- The face on which a robot's tools are mounted, driven by the last reducer.
- Tool side, to ISO 9409-1-40-4-M6: Ø50, centring bore Ø25 and 6.2 deep, four M6 on Ø40 at 45°, Ø6 dowel hole at (20, 0). Bore and dowel hole within 0.025 mm.
- Reducer side: output with an Ø14 bore, eight M3 threads 6 mm deep on Ø33 from 22.5°, Ø3 dowel at (−16.5, 0). Screws go in from the tool side.
- A thin Ø10 tube for tool wires stands in the centre and runs back through the reducer. It needs a firm seat, and Ø8.5 must stay open through it.
- A Ø3 gauge pin at the rim sets the axis's zero.
- Peak torque 23 N m about the axis and 29 N m across it; 7 kg tool.
- Tools are changed often. 400 a year.

Two bolt circles, 40 and 33 mm, crowd into a Ø50 disc. Between an M6 thread and the nearest sunk M3 head only 2 mm of metal is left, and tools are bolted on again and again. That calls for steel: C45, turned from bar, then drilled, reamed and blackened.

Thickness comes from the M3 screws. Their heads sink 5.5 mm below the tool face, with 5 mm of steel under them, which makes 10.5 mm. An M3 × 10 then reaches 5 mm into the reducer. The centring bore leaves a 4.3 mm floor.

At peak torque each M3 has to hold 23 / (8 × 0.0165) = 174 N by friction, which is modest.

A 5.5 mm long spigot centres the flange in the reducer's Ø14 bore. The tube is bonded inside it and stands on a shoulder with an Ø8.5 opening. A blind Ø3 hole in the rim takes the gauge pin.

The part in FreeCAD (millimetres):

```python
"""Tool flange. The origin is the wrist centre, on the axis 68 mm behind the tool face, which looks along -z."""

import math
import FreeCAD as App
import Part
from FreeCAD import Vector

FLANGE_Z = -68  # wrist centre to the tool face
CLEAR = {2: 2.4, 2.5: 2.9, 3: 3.4, 4: 4.5, 5: 5.5, 6: 6.6, 8: 9, 10: 11}
LEAD_IN = 0.5
FIT = 0.03  # comes off the spigot's diameter, and widens the tube's seat by as much all round
DOWEL_L = {3: 8, 4: 8, 6: 14}  # ISO 2338, half in a link and half in its reducer
WRIST_ZERO_PIN = 3
WAYS = {"+Y": Vector(0, 1, 0), "+Z": Vector(0, 0, 1), "-Z": Vector(0, 0, -1)}


def polar(r, angle):
    return r * math.cos(math.radians(angle)), r * math.sin(math.radians(angle))


def ring(pcd, count, start=0):
    return [polar(pcd / 2, start + 360 * k / count) for k in range(count)]


def point(way, at, spot):
    u, v = spot
    return Vector(u, at, v) if way[1] == "Y" else Vector(u, v, at)


def dowel_holes(way, at, spots, d):
    return way, at, spots, d, DOWEL_L[d] / 2 + 0.5


def hole_cutters(way, at, spots, d, depth):
    return [Part.makeCylinder(d / 2, depth, point(way, at, spot), WAYS[way] * -1) for spot in spots]


def drill_points(way, at, spots, d, depth):
    inward = WAYS[way] * -1
    return [Part.makeCone(d / 2, 0, 0.3 * d, point(way, at, spot) + inward * depth, inward) for spot in spots]


UNIT_14_FACE, UNIT_14_BORE = 13.5, 14
UNIT_14_OUT_SCREW, UNIT_14_OUT_SPOTS = 3, ring(33, 8, 22.5)
UNIT_14_OUT_DOWEL, UNIT_14_OUT_DOWELS = 3, [(-16.5, 0)]
WRIST_END = -44
FLANGE_D, FLANGE_PILOT, FLANGE_SPOTS, FLANGE_DOWEL = 50, 25, ring(40, 4, 45), [(20, 0)]
J6_FACE = WRIST_END - UNIT_14_FACE
PILOT_FLOOR, SPIGOT_TOP = FLANGE_Z + 6.2, J6_FACE + 5.5  # the spigot centres it in the reducer's output
LINER_Z, LINER_STOP_D = PILOT_FLOOR + 1.3, 8.5  # the liner stands on a shoulder, and its top runs in the rotor shaft's bearing
J6_LINER_D = 10  # tube diameter
SPIGOT_R = (UNIT_14_BORE - FIT) / 2
SEAT_R = J6_LINER_D / 2 + FIT
FLANGE_PROFILE = [(FLANGE_PILOT / 2 + 0.3, FLANGE_Z), (FLANGE_D / 2 - LEAD_IN, FLANGE_Z), (FLANGE_D / 2, FLANGE_Z + LEAD_IN), (FLANGE_D / 2, J6_FACE),
                  (SPIGOT_R, J6_FACE), (SPIGOT_R, SPIGOT_TOP - LEAD_IN), (SPIGOT_R - LEAD_IN, SPIGOT_TOP),
                  (SEAT_R + LEAD_IN, SPIGOT_TOP), (SEAT_R, SPIGOT_TOP - LEAD_IN), (SEAT_R, LINER_Z), (LINER_STOP_D / 2, LINER_Z),
                  (LINER_STOP_D / 2, PILOT_FLOOR + LEAD_IN), (LINER_STOP_D / 2 + LEAD_IN, PILOT_FLOOR), (FLANGE_PILOT / 2, PILOT_FLOOR), (FLANGE_PILOT / 2, FLANGE_Z + 0.3)]
# way that the face looks, place of the face, spots, diameter, depth
FLANGE_HOLES = {
    "J6": ("-Z", FLANGE_Z, UNIT_14_OUT_SPOTS, CLEAR[UNIT_14_OUT_SCREW], J6_FACE - FLANGE_Z),
    "J6 heads": ("-Z", FLANGE_Z, UNIT_14_OUT_SPOTS, 5.8, 5.5),
    "tool": ("-Z", FLANGE_Z, FLANGE_SPOTS, 6, J6_FACE - FLANGE_Z),
    "dowel": ("-Z", FLANGE_Z, FLANGE_DOWEL, 6, 6),
    "J6 dowel": dowel_holes("+Z", J6_FACE, UNIT_14_OUT_DOWELS, UNIT_14_OUT_DOWEL),
    "zero": ("+Y", FLANGE_D / 2, [(0, FLANGE_Z + 6.5)], WRIST_ZERO_PIN, 4),
}

corners = [Vector(r, 0, z) for r, z in FLANGE_PROFILE]
profile = Part.Face(Part.makePolygon(corners + corners[:1]))
part = profile.revolve(Vector(0, 0, 0), Vector(0, 0, 1), 360)
for holes in FLANGE_HOLES.values():
    part = part.cut(hole_cutters(*holes))
part = part.cut(drill_points(*FLANGE_HOLES["zero"]))

result = part
Part.show(result)
```
